- Cover over the knuckle end of a toy hand's mechanism; it also keeps four upright ribs in their places.
- Datum: the middle of the row of rib tabs, on the cover's underside; x forward, y toward the thumb.
- Ribs: 2 mm sheets whose top edges carry the cover from x = −24 to 16. Each has one tab, 8 mm long, centred at x = 0 and y = ±14.3 and ±43.0. The ribs fan out forward, by 1° for the inner pair and 3° for the outer.
- The necks of the tabs start 2 mm above the ribs' edges.
- On the thumb side a moving crank passes just outside a line from (−12, 58) to (14, 47).
- Finger mountings begin at x = 33.
- No working load; knocks and a child's fingers. It is the most visible face and should be coloured.
- Needed: 5,000 a year.

Appearance and the four tabs decide this piece. Acrylic sheet is coloured through and needs no paint, and 2 mm matches the height at which the tabs' necks start. Laser cutting leaves a clean edge.

The four slots are 8.4 × 2.2 mm, each turned with its rib. That holds the ribs at their spacing and lets the cover drop on from above.

The plate is 46 mm long and 104 mm across. Its rear corners reach x = −24, as far as the ribs support it; in the middle the edge steps forward to −14.5. On the thumb side the outline draws in from y = 52 to 44.5 toward the front, which keeps it inside the crank's path. I mirror that shape on the other side, so either face of the cover can go up. The front edge is straight at x = 22, well clear of the fingers.

The part in FreeCAD (millimetres):

```python
"""Front cover."""

import FreeCAD as App
import Part
from FreeCAD import Vector
from math import radians, tan

PLY = 2
ACRYLIC = 2
PLAY = 0.2  # slot over tab
LANES = (1.5, 0.5, -0.5, -1.5)
RIB_X = 180
RIB_PITCH = 27
RIB_FAN = 2
FRONT_COVER_AT = (227.5, 10)
FRONT_COVER_TAB = 8
FRONT_COVER_HALF = [(-14.5, 5), (-17.5, 16), (-18, 26), (-24, 37), (-24, 46.5), (-12.5, 52), (4.5, 49.5), (12.5, 44.5), (19, 43.5), (22, 40)]


def both_sides(half):
    return [*half, *((x, -y) for x, y in reversed(half))]


def outline(points):
    corners = [Vector(x, y, 0) for x, y in points]
    return Part.Face(Part.makePolygon(corners + corners[:1]))


def slot(at, length, width, angle=0, play=PLAY):
    length += play
    width += play
    box = Part.makeBox(length, width, ACRYLIC, Vector(-length / 2, -width / 2, 0))
    box.rotate(Vector(0, 0, 0), Vector(0, 0, 1), angle)
    box.translate(Vector(*at, 0))
    return box


def rib_slots(x, hand_x, length, width=PLY):
    """A slot for each rib at x on the cover. The ribs fan out from RIB_X; hand_x is the place of this row, measured along the hand as RIB_X is."""
    return [
        slot((x, lane * RIB_PITCH + (hand_x - RIB_X) * tan(radians(lane * RIB_FAN))), length, width, lane * RIB_FAN)
        for lane in LANES
    ]


cover = outline(both_sides(FRONT_COVER_HALF)).extrude(Vector(0, 0, ACRYLIC))
cover = cover.cut(rib_slots(0, FRONT_COVER_AT[0], FRONT_COVER_TAB + PLAY))

result = cover
Part.show(result)
```
